- Outer skin for the front and both sides of a bench machine's base; fitted from the front, before the deck is lowered on.
- Datum: x from the middle, y back from the deck's front edge, z up from the bench.
- Floor tray, underside z = 25: upright side lips with outer faces at x = ±355.2 and M3 nuts at y = 40, 265 and 490, z = 37.
- Deck above: underside z = 158.5. Its lip hangs down to z = 139.7, with inner faces at x = ±356.8 and y = 1.2.
- Bridge columns begin at y = 530.
- Front recess: 354 wide, open from below up to z = 84. Its back panel, 357 wide, has its face at y = 23.5; the recess's sides must be closed.
- Keypad cut-out 100 × 30 at x = 267, z = 82.
- M4 earth point inside the right wall, y = 140, z = 70.
- Knocks and leaning hands. 300 a year.

One U-shaped sheet covers three sides without a corner seam. It is 1.52 mm steel, laser cut, its edges broken 0.2 to 0.5 mm by brush in the flat, then bent and powder coated.

Six M3 screws hold the bottom edge to the tray's lips. The top edge needs none: at z = 156 it stands 16 mm up behind the deck's lip. The outer faces leave 0.1 mm to that lip before coating, so it also keeps the long walls from bowing out.

The side walls end at y = 529.8, just short of the columns.

The recess is cut out of the front, and two small flanges fold back as its cheeks. They reach y = 23.3, 0.2 mm before the back panel. A 6 × 2 mm slot at the top of each cheek frees the bend from the sheet above, which would otherwise tear. Were the whole cheek to stop under that slot, at z = 82, a slit 2 mm high and 22 mm deep would stay open on each side of the recess. So from y = 6, behind the bend, each cheek rises to z = 83.5, which is 0.5 mm below the roof that the back panel carries forward over the recess. The cheek's rear corner is cut off by 1.5 mm, to clear the bend between that panel and its roof. Only the slot itself stays open, 2 mm high and 4.6 mm deep.

A pad of 16 mm round the earth stud stays unpainted.

CAD program (build123d, mm):

```python
"""Shell."""

import math
from build123d import *

def both(half, middle=0):
    return (middle - half, middle + half)


def grid(across, along):
    return [(a, b) for a in across for b in along]


COVER_T = 1.21
PANEL_T = 1.52
BEND_R = 1.6
PANEL_B = BEND_R + PANEL_T
SEAM = 0.2
CLEAR = {3: 3.4, 4: 4.5, 5: 5.5, 6: 6.6, 8: 9.0, 10: 11.0}
BED_L = 660
WIDTH = 716
FRAME_Z = (26.5, 158.5)
FLOOR_Z = FRAME_Z[0] - PANEL_T
CROSS_T = 16
BASE_Y = 371
FRAME_Y = both(BED_L / 2 + CROSS_T, BASE_Y)
SHELL_X, SHELL_Y, SHELL_TOP = WIDTH / 2 - COVER_T - 0.1, COVER_T + 0.1, 156
SHELL_SCREWS = grid((40, 265, 490), (37,))
RECESS_W, RECESS_TOP = 354, 84
KEYPAD_AT = (267, 82)
KEYPAD_CUT = (100, 30)
SHELL_EARTH = (140, 70)
BEAM_Y = (530, 680)
WAYS = {"+x": (1, 0, 0), "-x": (-1, 0, 0), "+y": (0, 1, 0), "-y": (0, -1, 0), "+z": (0, 0, 1), "-z": (0, 0, -1)}
ADD, CUT = Mode.ADD, Mode.SUBTRACT
ORIGIN = [(0, 0)]


def on(way, level, points=ORIGIN):
    """Places on the face at that level which looks that way; a point gives the other two coordinates, in the order x, y, z."""
    k = "xyz".index(way[1])
    return [Plane((*p[:k], level, *p[k:]), x_dir=(0, 1, 0) if k == 0 else (1, 0, 0), z_dir=WAYS[way]).location for p in points]


def block(x, y, z, mode=ADD):
    with Locations((sum(x) / 2, sum(y) / 2, sum(z) / 2)):
        Box(abs(x[1] - x[0]), abs(y[1] - y[0]), abs(z[1] - z[0]), mode=mode)


def drill(places, d, depth):
    with Locations(*places):
        Cylinder(d / 2, depth, align=(Align.CENTER, Align.CENTER, Align.MAX), mode=CUT)


def sweep_across(sketch, axis, span, mode):
    """Extrudes a sketch, drawn in the other two coordinates, between two levels of an axis."""
    plane = {"x": Plane.YZ.offset(span[0]), "y": Plane.XZ.offset(-span[0]), "z": Plane.XY.offset(span[0])}[axis]
    extrude(plane * sketch, span[1] - span[0], dir=WAYS["+" + axis], mode=mode)


def prism(axis, span, corners, mode=ADD):
    """An outline of corners (a, b) or (a, b, radius), extruded along an axis."""
    with BuildSketch() as sketch:
        Polygon(*[c[:2] for c in corners], align=None)
        for a, b, radius in (c for c in corners if len(c) == 3):
            fillet(sketch.vertices().sort_by_distance((a, b, 0))[0], radius)
    sweep_across(sketch.sketch, axis, span, mode)


def pad(axis, span, size, radius, points=ORIGIN, mode=ADD):
    """Rounded rectangles, or slots where the radius is half their width, extruded along an axis."""
    with BuildSketch() as sketch:
        with Locations(*points):
            if 2 * radius >= min(size):
                SlotOverall(max(size), min(size), rotation=90 * (size[1] > size[0]))
            elif radius:
                RectangleRounded(*size, radius)
            else:
                Rectangle(*size)
    sweep_across(sketch.sketch, axis, span, mode)


def setback(t, angle):
    return (BEND_R + t) * math.tan(math.radians(angle / 2))


def flange(corner, run, rise, span, height, t, angle=90):
    """A bend and its flange. The sheet's outer face runs toward the sharp corner, and the flange rises from it by height; span lies along the bend."""
    back, outer = setback(t, angle), BEND_R + t
    centre, turn = Vector(-back, outer), math.radians(angle)
    ahead, outward = Vector(math.cos(turn), math.sin(turn)), Vector(math.sin(turn), -math.cos(turn))
    along = Vector(WAYS[run]).cross(Vector(WAYS[rise]))
    start = min(v * sum(along) for v in span)
    with BuildSketch(Plane(Vector(corner) + along * start, x_dir=WAYS[run], z_dir=along)) as section:
        with BuildLine():
            CenterArc(centre, outer, -90, angle)
            CenterArc(centre, BEND_R, -90, angle)
            Line((-back, 0), (-back, t))
            Polyline(centre + outward * outer, ahead * height, ahead * height - outward * t, centre + outward * BEND_R)
        make_face()
    extrude(section.sketch, abs(span[1] - span[0]), dir=along)


with BuildPart() as shell:
    face, height, cheek = (SHELL_Y, SHELL_Y + PANEL_T), (FLOOR_Z, SHELL_TOP), RECESS_W / 2
    relief, joint = 2, 0.5  # heights left free above a cheek: at its bend, and behind it
    front, back, low, top = SHELL_Y + PANEL_B + PANEL_T, FRAME_Y[0] - PANEL_T - SEAM, RECESS_TOP - relief, RECESS_TOP - joint
    block(both(SHELL_X - PANEL_B), face, height)
    block(both(cheek + PANEL_B), face, (FLOOR_Z, RECESS_TOP), CUT)
    pad("y", face, (6, relief), 1, grid(both(cheek + PANEL_B), (RECESS_TOP - relief / 2,)), CUT)
    for side, outward, inward in ((-1, "-x", "+x"), (1, "+x", "-x")):
        flange((side * SHELL_X, SHELL_Y, 0), outward, "+y", height, BEAM_Y[0] - SEAM - SHELL_Y, PANEL_T)
        flange((side * cheek, SHELL_Y, 0), inward, "+y", (FLOOR_Z, RECESS_TOP - relief), FRAME_Y[0] - PANEL_T - SEAM - SHELL_Y, PANEL_T)
        # the cheek rises behind its bend to close the recess's side; the slope clears the back panel's bend
        prism("x", sorted((side * cheek, side * (cheek + PANEL_T))), [(front, low), (back, low), (back - (top - low), top), (front, top)])
        drill(on(outward, side * SHELL_X, SHELL_SCREWS), CLEAR[3], PANEL_T)
    drill(on("+x", SHELL_X, [SHELL_EARTH]), 4, PANEL_T)
    pad("y", face, KEYPAD_CUT, 0.5, [KEYPAD_AT], CUT)

result = shell.part
```
